A robot's battery rests on this piece, above the motors, and must lift straight out. Measure from the centre of the supports' top plane: x forward, y left, z up.

- Battery: 170 (x) × 240 (y) × 135 mm, 7.8 kg, on a 4 mm rubber mat with 14 mm holes round the heads of the tray's screws. Its rear plugs begin 37 mm above its foot.
- Supports: two flat ledges from y = ±56 to ±84, with M5 threads at (±60, ±68).
- A hold-down strap, 40 wide, crosses the battery along y. It ends in feet with M5 screws at (0, ±137), and it locates the battery in y.
- Frame walls stand at x = ±100.
- Outside the ledges, a sheet roof over each wheel has its top 2.5 mm below the datum. It has 8 mm holes at (0, ±137) for the tips of the strap's screws.
- The robot brakes at 2 m/s² and crosses uneven floors.
- Dry and indoors, 200 a year.

The battery needs a flat seat, a stop fore and aft, and somewhere to anchor the strap. One 2 mm steel sheet, laser cut and bent into a shallow channel, gives all three. Zinc plating protects it.

- Lips along the front and rear edges stand 86 mm from the middle, 1 mm clear of the battery on each side. Braking pushes with only 7.8 × 2 = 16 N, so they serve mainly to locate it.
- The lips are 22 mm high. Above floor and mat they overlap the battery by 16 mm, and they end well below the rear plugs.
- The tray is 296 mm long, so that it reaches past the battery and under the strap's feet. Press-in nuts at y = ±137 let the strap be undone from above. They stand 2 mm below the tray, 0.5 mm clear of the roofs over the wheels.
- Four 5.5 mm holes match the ledges' threads. The screws have button heads 2.75 mm high, which stay 1.25 mm below the battery in the mat's holes.

The part in build123d (millimetres):

```python
"""Battery tray."""

import math
from build123d import *

SIDES = (1, -1)  # left then right, or front then rear
CLEAR = {3: 3.4, 4: 4.5, 5: 5.5, 6: 6.6, 8: 9}  # clearance holes for screws
CLINCH_HOLE = {4: 5.4, 5: 6.4}
BATTERY = (170, 240, 135)
TRAY_T = 2
TRAY_HALF = 148
TRAY_LIP = 22
TRAY_SCREWS = [(e * 60, s * 68) for s in SIDES for e in SIDES]
STRAP_SCREW_Y = 137
BATTERY_PLAY = 1


def bent_section(middle, t, r, plane=Plane.XY):
    """The section of sheet t thick that is bent, with inside radius r, at each corner of its middle line."""
    points = [Vector(*p) for p in middle]
    ways = [(b - a).normalized() for a, b in zip(points, points[1:])]
    left, right, inside, outside = [], [], [], []
    for p, a, b in zip(points, ways[:1] + ways, ways + ways[-1:]):
        across = Vector(-a.Y - b.Y, a.X + b.X) * (t / 2 / (1 + a.dot(b)))
        left.append(p + across)
        right.append(p - across)
        if turn := round(a.cross(b).Z, 6):
            inside.append(p + across * math.copysign(1, turn))
            outside.append(p - across * math.copysign(1, turn))
    with BuildSketch(plane) as section:
        Polygon(*right, *left[::-1], align=None)
        for corners, radius in ((inside, r), (outside, r + t)):
            fillet([v for v in section.vertices() if any((Vector(v) - c).length < 1e-4 for c in corners)], radius)
    return section.sketch


x, z = BATTERY[0] / 2 + BATTERY_PLAY + TRAY_T / 2, TRAY_T / 2
with BuildPart() as tray:
    extrude(bent_section([(-x, TRAY_LIP), (-x, z), (x, z), (x, TRAY_LIP)], TRAY_T, TRAY_T, Plane.XZ), amount=TRAY_HALF, both=True)
    with Locations(*TRAY_SCREWS):
        Hole(CLEAR[5] / 2)
    with GridLocations(0, 2 * STRAP_SCREW_Y, 1, 2):
        Hole(CLINCH_HOLE[5] / 2)

result = tray.part
```
